Background: a spring must swing a satellite's folded solar paddle open in weightlessness and then hold it against its stop.
- It sits round a damper 24 mm across, on the hinge's axis.
- It works between two pins parallel to the axis, both centred 20.5 mm from it: a fixed one of 8 mm at 96°, and one of 4 mm on the arm, at -30° when open.
- Folding carries the arm's pin on to more negative angles, by up to 112.5°.
- Axial room: 29 mm.
- Torque: at least 0.4 N m open, at most 1.7 N m folded.
- Vacuum, no lubricant, few cycles.
- Eight a year, four to each satellite.

Room decides the coil: it must lie between the damper at 12 mm radius and the fixed pin's inner edge at 16.5 mm. Wire of 2.5 mm on a mean radius of 14.5 mm leaves 0.75 mm outside.

About 8.35 turns of 301 spring steel give 8.4 N mm per degree. With 60° of preload that is 0.5 N m open, and 1.4 N m after another 112.5°. The wire then sees about 940 MPa in bending, which asks for hard-drawn spring stock.

Those are the coil's sizes as it sits with the paddle open. Wound to them, it would have no preload and give no torque there, where 0.4 N m is needed. So it is wound with 60° less wrap, 2947° or 8.19 turns, on a mean radius of 14.8 mm and over the same length, and the program draws it so. Fitting then winds it up to 8.35 turns on 14.5 mm.

The coil is left-handed, so that folding winds it up. It then shrinks to about 12.7 mm inside radius and still clears the damper. A pitch of 2.96 mm as wound, 2.9 mm once fitted, leaves gaps for the extra part of a turn, and the body takes 26.7 mm of length. Both legs bend out radially to 25.3 mm as wound and 25 mm once fitted, past the pins, which so push them squarely.

The part in FreeCAD (millimetres):

```python
"""Hinge spring, as wound; fitting it with the paddle open adds 60° of wrap.

z runs along the hinge's axis; x stands at 99.5° of the hinge's angles, which run clockwise seen from +z.
"""

import math
import FreeCAD as App
import Part
from FreeCAD import Vector


def sin(degrees):
    return math.sin(math.radians(degrees))


def cos(degrees):
    return math.cos(math.radians(degrees))


def polar(r, degrees):
    return r * cos(degrees), r * sin(degrees)


PIN_R = 20.5
STOP_ANGLE = 96
STOP_PIN_D = 8
DRIVE_ANGLE = -30
DRIVE_PIN_D = 4
COIL_WIRE = 2.5
COIL_R = 14.5
COIL_PITCH = 2.9
COIL_TURNS = 8
COIL_BEND = 4
COIL_LEG = 6.5
COIL_START = STOP_ANGLE + math.degrees(math.asin(((COIL_WIRE + STOP_PIN_D) / 2 - COIL_BEND) / PIN_R))
COIL_END = DRIVE_ANGLE - math.degrees(math.asin(((COIL_WIRE + DRIVE_PIN_D) / 2 - COIL_BEND) / PIN_R))
COIL_WRAP = COIL_START - COIL_END + 360 * COIL_TURNS  # radius, pitch and wrap so far are as fitted, with the paddle open
COIL_PRELOAD = 60
WOUND_WRAP = COIL_WRAP - COIL_PRELOAD
WOUND_R = COIL_R * COIL_WRAP / WOUND_WRAP  # the same length of wire
WOUND_PITCH = COIL_PITCH * COIL_WRAP / WOUND_WRAP  # the same length of coil


def bent_wire(d, start, heading, moves):
    """Wire that runs straight on by each number and curves to each point."""
    at, way = Vector(start), Vector(heading)
    path = []
    for move in moves:
        if isinstance(move, (int, float)):
            end = at + way * move
            path.append(Part.LineSegment(at, end).toShape())
        else:
            end = Vector(move)
            chord = end - at
            length = chord.Length
            chord.normalize()
            middle = at + (way + chord) * (length / (2 * (1 + way.dot(chord))))
            path.append(Part.Arc(at, middle, end).toShape())
            way = chord * (2 * way.dot(chord)) - way
        at = end
    profile = Part.Wire([Part.makeCircle(d / 2, Vector(start), Vector(heading))])
    return Part.Wire(path).makePipeShell([profile], True, False)


def coils(r, pitch, wrap):
    """Points of a helix that starts and ends level."""
    count, rise, ease = round(wrap / 22.5), pitch * wrap / 360, 10
    angles = [ease + (wrap - 2 * ease) * k / count for k in range(count + 1)]
    return [*[Vector(*polar(r, a), rise * (a - ease / 2) / (wrap - ease)) for a in angles], Vector(*polar(r, wrap), rise)]


COIL_TIP = (WOUND_R + COIL_BEND + COIL_LEG, COIL_BEND)

turns = coils(WOUND_R, -WOUND_PITCH, WOUND_WRAP)
knee = App.Rotation(Vector(0, 0, 1), WOUND_WRAP).multVec(Vector(WOUND_R + COIL_BEND, COIL_BEND, turns[-1].z))

result = bent_wire(COIL_WIRE, (COIL_TIP[0], -COIL_BEND, 0), (-1, 0, 0), [COIL_LEG, (WOUND_R, 0, 0), *turns, knee, COIL_LEG])  # radial legs, which the pins push squarely
Part.show(result)
```
